This lid closes a robot's computer cover and carries a microphone unit, two antennas and a touch screen's stand. From the microphones' centre, x sideways and y rearward, it rests on threaded M3 tabs at (±48, -40) and (±48, 40.5); the stand's M3 screws come up through it at (±38.5, 33.5) and (±38.5, 41.5) with up to 1.2 N m of nodding moment, and the antennas' 6.35 mm sockets pass at (±39, -39.5). The microphone board has three M2.5 feet on a 32 mm radius, one of them straight ahead, screwed from below, and a plug in the middle of its underside; its case is screwed down from above at (±49, ±24), M3. Make 1,000 a year.

Everything here bolts to one level, so the lid is a flat plate, laser-cut from 1.5 mm 5052 and anodised. It measures 108 × 92 mm, which leaves at least 2.8 mm of metal outside every screw hole.

The stand's screws run through plain 3.4 mm holes. The lid is clamped between the stand and the tabs below and needs no thread of its own there. The microphone case is light and its screws come from above, so those four holes are tapped in the sheet, three turns of M3. Its board is screwed from below through plain 2.9 mm holes. The antenna holes are 6.5 mm.

For the microphones' lead there is a central window of 46 × 48 mm with rounded corners. It is big enough to reach the plug, and still leaves 3 mm beside the nearest foot's hole. A rubber grommet strip goes round its edge, so that the cut metal doesn't chafe the lead.

The part in build123d (millimetres):

```python
"""Cover lid. Its underside lies on z = 0, and the microphones' centre is at x = 0, y = 101; y runs rearward."""

from math import cos, radians, sin, tau
from build123d import *

SHEET = 1.5
CLEAR = {2.5: 2.9, 3: 3.4, 4: 4.5, 6: 6.4}
WINDOW_R = 4
COVER_FRONT = [(47, 33), (56, 41)]
COVER_BACK = [(146, 26), (141, 21)]
LID_X, LID_SCREWS, LID_WINDOW = 54, [(48, 61), (48, 141.5)], (46, 48)
MIC_Y = 101
MIC_EAR = (49, 24)
MIC_FEET_R = 32
ANTENNA_AT = (39, 61.5)
SMA_HOLE = 6.5
FRAME_SCREWS = [(38.5, 134.5), (38.5, 142.5)]  # from below, through the cover's tab and the lid into the foot
SIDES = (1, -1)
CUT = Mode.SUBTRACT


def both(points):
    """The points and their mirror images in x."""
    return [(s * x, y) for s in SIDES for x, y in points]


def ring(radius, count, start=0):
    return [(radius * cos(radians(start) + k * tau / count), radius * sin(radians(start) + k * tau / count)) for k in range(count)]


def outline(points, radius=0.0, sharp=()):
    """A face from its corners, rounded except for those whose numbers are in sharp."""
    face = Face(Wire.make_polygon(points))
    face = face if face.normal_at().Z > 0 else Face(Wire.make_polygon(points[::-1]))
    keep = [Vector(*points[k]) for k in sharp]
    corners = [v for v in face.vertices() if all((Vector(v) - p).length > 1e-6 for p in keep)]
    return face.fillet_2d(radius, corners) if radius else face


def box(x0, x1, y0, y1, radius=0.0, sharp=()):
    return outline([(x0, y0), (x1, y0), (x1, y1), (x0, y1)], radius, sharp)


def holes(points, d):
    """Round holes in the sketch that is being drawn."""
    for point in points:
        add(Pos(*point) * Face(Wire.make_circle(d / 2)), mode=CUT)


def windows(places):
    """Openings with round corners in the sketch that is being drawn."""
    for x, y, wide, long in places:
        add(box(x - wide / 2, x + wide / 2, y - long / 2, y + long / 2, WINDOW_R), mode=CUT)


MIC_EARS = both([(MIC_EAR[0], s * MIC_EAR[1]) for s in SIDES])

with BuildPart() as lid:
    with BuildSketch():
        add(box(-LID_X, LID_X, COVER_FRONT[-1][0] - 1, COVER_BACK[0][0] + 1, 3))
        windows([(0, MIC_Y, *LID_WINDOW)])  # the microphones' lead
        holes(both(LID_SCREWS + FRAME_SCREWS), CLEAR[3])
        holes(both([ANTENNA_AT]), SMA_HOLE)
        holes([(x, MIC_Y + y) for x, y in ring(MIC_FEET_R, 3, -90)], CLEAR[2.5])
        holes([(x, MIC_Y + y) for x, y in MIC_EARS], 3)  # tapped
    extrude(amount=SHEET)

result = lid.part
```
